A camera head is balanced by slides, each with two posts that run through a hub and a lead screw between them. This part ties the posts' free ends together and holds the screw.

- Posts: 23.9 mm across, 74 mm between centres, ends level. Each end has a hexagon socket and, below it, an M5 thread.
- Lead screw: midway between the posts, with an 8 mm journal. It turns in two flanged bushes, 8 x 10 x 5.5 mm with a 15 x 1 mm flange, one for each direction of thrust.
- Thrust: about 30 kg can hang on the screw, 880 N at 3 g if the slide's clamps are open.
- The hub runs against this part at the end of travel.
- Hands reach round it, in all weather; 50 a year.

Posts that are only screwed to a flat bar can creep sideways. Here each end sits 4 mm deep in a 24 mm socket, so the screws just hold the part down. The M5 heads lie in counterbores, over 5 mm of metal.

In the middle, 13 mm of height takes both bushes with 4 mm between them. An arch underneath leaves room for the lower flange. With 880 N midway between the posts, bending is 880 x 74 / 4 = 16 N m. Beside the 10 mm hole, 18 x 13 mm of section remains, which gives 32 MPa, far below what 6061 bears.

So the ends can be lower: the top falls from 20 to 11 mm. The outline is 102 x 28 mm with round ends. It is milled from below, then from above, and tumbled so that no edge cuts a hand.

The part in CadQuery (millimetres):

```python
"""Bridge. z = 0 on the posts' ends."""

import cadquery as cq

CLEAR = {3: 3.4, 4: 4.5, 5: 5.5, 6: 6.6, 10: 10.5}
POST_D, POST_X = 24, 37
BRIDGE_L, BRIDGE_W, BRIDGE_SKIRT, BRIDGE_ARCH, BRIDGE_TOP, BRIDGE_END, BRIDGE_CROWN, BRIDGE_SEAT = 102, 28, 4, 7, 20, 11, 17, 5
BUSH_D = 10

half = BRIDGE_L / 2
side = [(20, -BRIDGE_SKIRT), (half, -BRIDGE_SKIRT), (half, BRIDGE_END), (BRIDGE_CROWN, BRIDGE_TOP)]
posts = [(-POST_X, 0), (POST_X, 0)]

outline = (
    cq.Workplane("XY", origin=(0, 0, -BRIDGE_SKIRT))
    .slot2D(BRIDGE_L, BRIDGE_W)
    .extrude(BRIDGE_SKIRT + BRIDGE_TOP)
)

result = (
    cq.Workplane("XZ")
    .polyline([(13, BRIDGE_ARCH), *side, *[(-x, z) for x, z in side[::-1]], (-13, BRIDGE_ARCH)])
    .close()
    .extrude(BRIDGE_W / 2, both=True)
    .edges("|Y")
    .edges(cq.selectors.BoxSelector((-14, -1, BRIDGE_ARCH - 1), (14, 1, BRIDGE_ARCH + 1)))
    .fillet(5.5)
    .intersect(outline)
    .copyWorkplane(cq.Workplane("XY", origin=(0, 0, -BRIDGE_SKIRT)))
    .pushPoints(posts)
    .circle(POST_D / 2)
    .extrude(BRIDGE_SKIRT, combine="cut")
    .copyWorkplane(cq.Workplane("XY", origin=(0, 0, BRIDGE_TOP)))
    .hole(BUSH_D, BRIDGE_TOP)
    .copyWorkplane(cq.Workplane("XY", origin=(0, 0, BRIDGE_TOP)))
    .pushPoints(posts)
    .cboreHole(CLEAR[5], 9.5, BRIDGE_TOP - BRIDGE_SEAT, BRIDGE_TOP)
)
```
